A fan at the back of a servo motor must push its air forward over the motor's top and into the robot's leg. The air then returns along the motor's bare flanks. Please design the duct, 900 a year.

Datum: motor axis, y up, lengths from the fan plate's inner face.
- The motor is 100 mm square. Its back is at 23.9 mm, and it runs on through the leg's wall.
- The wall's inner face is at 282.2 mm. Its window is 130 × 158 mm with 38 mm corners, centred on (2.5, 16.5).
- The plugs on the motor's top reach y = 85.
- The fan's bore is 76 mm, centred on (0, 45).
- A lip on the fan plate closes the space behind the motor at y = -10.

The flow is about 8 l/s. The duct is fixed to the fan plate and slides over the motor with it.

The motor's own top can serve as the duct's floor, so all I need is a hood: one strip of 1.52 mm 304 with two bends, welded to the fan plate. It runs the full 282.2 mm, so the air is let go inside the leg and not in the cover.

The hood is 102 mm wide inside, 1 mm clear of the motor on each side, which seals well enough for a fan. Its top is at y = 89, leaving 2.5 mm over the plugs. The passage of about 102 × 37 mm carries 8 l/s at roughly 2 m/s.

The bends have a 14 mm outer radius. With sharp corners the hood would foul the rounded corners of the wall's window; with these it clears them by 1.6 mm.

Along the motor the sides stop at y = 25, so most of each flank stays bare for the return air. Over the last 34 mm they go down to y = -10, lap the motor's end by 10 mm and meet the fan plate's lip.

The part in build123d (millimetres):

```python
"""Air duct. A hood over the motor's top: the fan blows through it into the leg, and draws the body's air back along the motor's flanks.

The origin is on the motor's axis at the duct's open end, level with the wall's inner face; y is up, and z runs back to the fan plate at 282.2.
"""

from collections import namedtuple
from build123d import *

WALL_T = 4.76
SHEET_T = 3.04
COVER_T = 1.52
SEAT_X, WALL_X = 42, 168.5  # the two outer faces of a leg
CORNER_R = 14
COVER_W, COVER_H, COVER_END_X = 150, 178, 497
SPACER_L = 45
FAN_PLATE_X = COVER_END_X - 2 * SHEET_T - SPACER_L
Gearbox = namedtuple("Gearbox", "flange_d flange_t pilot nose face length circle count screw screw_l "
                                "out_d out_circle out_screw out_pilot bearing ring_d sun planets "
                                "in_bearing collar clamp_screw rear_pilot rear_circle rear_screw rear_screw_l "
                                "seat_d seat_t adapter_t adapter_grip")
MAIN_GEAR = Gearbox(flange_d=118, flange_t=7, pilot=90, nose=9, face=19, length=76, circle=109, count=16, screw=5, screw_l=16,
                    out_d=63, out_circle=50, out_screw=6, out_pilot=31.5,  # ISO 9409-1-50-7-M6
                    bearing=(55, 80, 12), ring_d=74, sun=16, planets=4,
                    in_bearing=(30, 47, 9), collar=(46, 14), clamp_screw=6, rear_pilot=58, rear_circle=74, rear_screw=6, rear_screw_l=25,
                    seat_d=124, seat_t=16, adapter_t=28, adapter_grip=15)
Motor = namedtuple("Motor", "flange flange_t pilot pilot_h circle screw screw_l shaft shaft_l length front stator brake rear encoder")
MAIN_MOTOR = Motor(flange=100, flange_t=12, pilot=95, pilot_h=3.5, circle=115, screw=8, screw_l=25, shaft=19, shaft_l=40, length=276,
                   front=(20, 47, 14), stator=(90, 54, 140), brake=(80, 38), rear=(15, 35, 11), encoder=(50, 28))
DUCT_TOP, DUCT_SKIRT, DUCT_FLOOR, DUCT_GAP, DUCT_LAP = 89, 25, -10, 1, 10  # heights over the motor's axis; clear of it, and lapping its end
DUCT_HALF, DUCT_L = MAIN_MOTOR.flange / 2 + DUCT_GAP + COVER_T, FAN_PLATE_X - WALL_X + WALL_T
FAN_LIP = FAN_PLATE_X - SEAT_X - MAIN_GEAR.length - MAIN_GEAR.adapter_t - MAIN_MOTOR.length - DUCT_GAP


def outline(corners, plane=Plane.XY):
    """A polygon; a corner (x, y, radius) is rounded."""
    with BuildSketch(plane) as sketch:
        Polygon(*[corner[:2] for corner in corners], align=None)
        for x, y, *radius in corners:
            if radius and radius[0] > 0:
                fillet(sketch.vertices().sort_by_distance((x, y, 0))[0], radius[0])
    return sketch.sketch


def inset(corners, distance, closed=True):
    """The same corners, moved to the left of their path; radii follow."""
    points = [Vector(corner[:2]) for corner in corners]
    moved = []
    for i, point in enumerate(points):
        before, after = point - points[i - 1], points[(i + 1) % len(points)] - point
        if not closed:
            before, after = after if i == 0 else before, before if i == len(points) - 1 else after
        a, b = (Vector(-way.Y, way.X).normalized() for way in (before, after))
        new = point + (a + b) * distance / (1 + a.dot(b))
        moved.append((new.X, new.Y, *[radius - distance for radius in corners[i][2:]]))
    return moved


def folded(corners, thickness, plane=Plane.XY):
    """The section of a bent sheet whose outer face follows the corners."""
    return outline(corners + inset(corners, thickness, closed=False)[::-1], plane)


DUCT_EDGE = [(DUCT_HALF, DUCT_FLOOR), (DUCT_HALF, DUCT_TOP, CORNER_R), (-DUCT_HALF, DUCT_TOP, CORNER_R), (-DUCT_HALF, DUCT_FLOOR)]
DUCT_BOX = FAN_LIP + DUCT_GAP + DUCT_LAP

with BuildPart() as part:
    extrude(folded(DUCT_EDGE, COVER_T), DUCT_L)
    with Locations((0, DUCT_SKIRT)):
        Box(COVER_W, COVER_H, DUCT_L - DUCT_BOX, align=(Align.CENTER, Align.MAX, Align.MIN), mode=Mode.SUBTRACT)

result = part.part
```
